- Keeps a drone's folding arm from lifting off its hinge post, while the arm still turns freely by hand through up to 117°.
- Datum: the post's top face, on the hinge axis, z up.
- Post: 3.5 mm across at the top, ABS.
- Arm: ABS, top face at z −1.0, 9.4 mm wide, with a 3.7 mm hole round the post.
- Above: a boss 4.2 mm across, face at z +0.8, pulled down by a 1.4 mm screw on the axis.
- Load: the rotor lifts 0.38 N at 40.5 mm from the axis.
- No grease on this face.
- Four per drone, 400,000 a year.

The screw must clamp hard and the arm must stay free, so the clamping force has to bypass the arm. The ring sits on the post's top in a bore 3.6 across and 0.8 deep, and the boss presses on the 0.8 above it. Its underside then ends at z −0.8, which leaves the arm 0.2 of play.

Acetal slides on dry ABS without sticking. The ring is 6.8 across and covers the arm's hole with a flat rim 1.3 wide, outside the bore's chamfered mouth of 4.2. The rotor's moment is 0.38 × 40.5 = 15.4 N mm, or at most 15.4 / 3.4 = 4.5 N at the rim, which is light for it.

A 0.3 chamfer leads the bore onto the post, and the screw passes through a 1.8 hole. The part is round and plain, and comes from a simple mould.

The model, in build123d:

```python
"""Hinge ring. It caps the post, and the body screw clamps it under the shell's boss.

z = 0 is the ring's underside, 0.8 below the post's top face.
"""

import math
from build123d import *

RIB_DRAFT = 0.5
LEAD_IN = 0.3  # chamfer at the mouth of a fit and on the end that enters it
SCREW_CLEAR = 1.6
PLAY = 0.2
POST_NECK = 3.6
RING_D, RING_THICK, RING_SEAT = 6.8, 1.6, 0.8  # caps the post and takes the lift
BASED = (Align.CENTER, Align.CENTER, Align.MIN)


def stud(x, y, d, start, to, draft=RIB_DRAFT):
    """A drafted round boss or core pin, d across where it starts."""
    taper = abs(to - start) * math.tan(math.radians(draft))
    return Solid.make_cone(d / 2, d / 2 - taper, abs(to - start), Plane((x, y, start), z_dir=(0, 0, to - start)))


def lead_in(x, y, d, z, way, size=LEAD_IN):
    """The chamfer at the mouth of a bore that runs from z up (1) or down (-1)."""
    return stud(x, y, d + 2 * size, z, z + way * (size + 0.1), 45)


with BuildPart() as ring:
    Cylinder(RING_D / 2, RING_THICK, align=BASED)
    Hole((SCREW_CLEAR + PLAY) / 2)
    Cylinder(POST_NECK / 2, RING_SEAT, align=BASED, mode=Mode.SUBTRACT)
    add(lead_in(0, 0, POST_NECK, 0, 1), mode=Mode.SUBTRACT)

result = ring.part
```
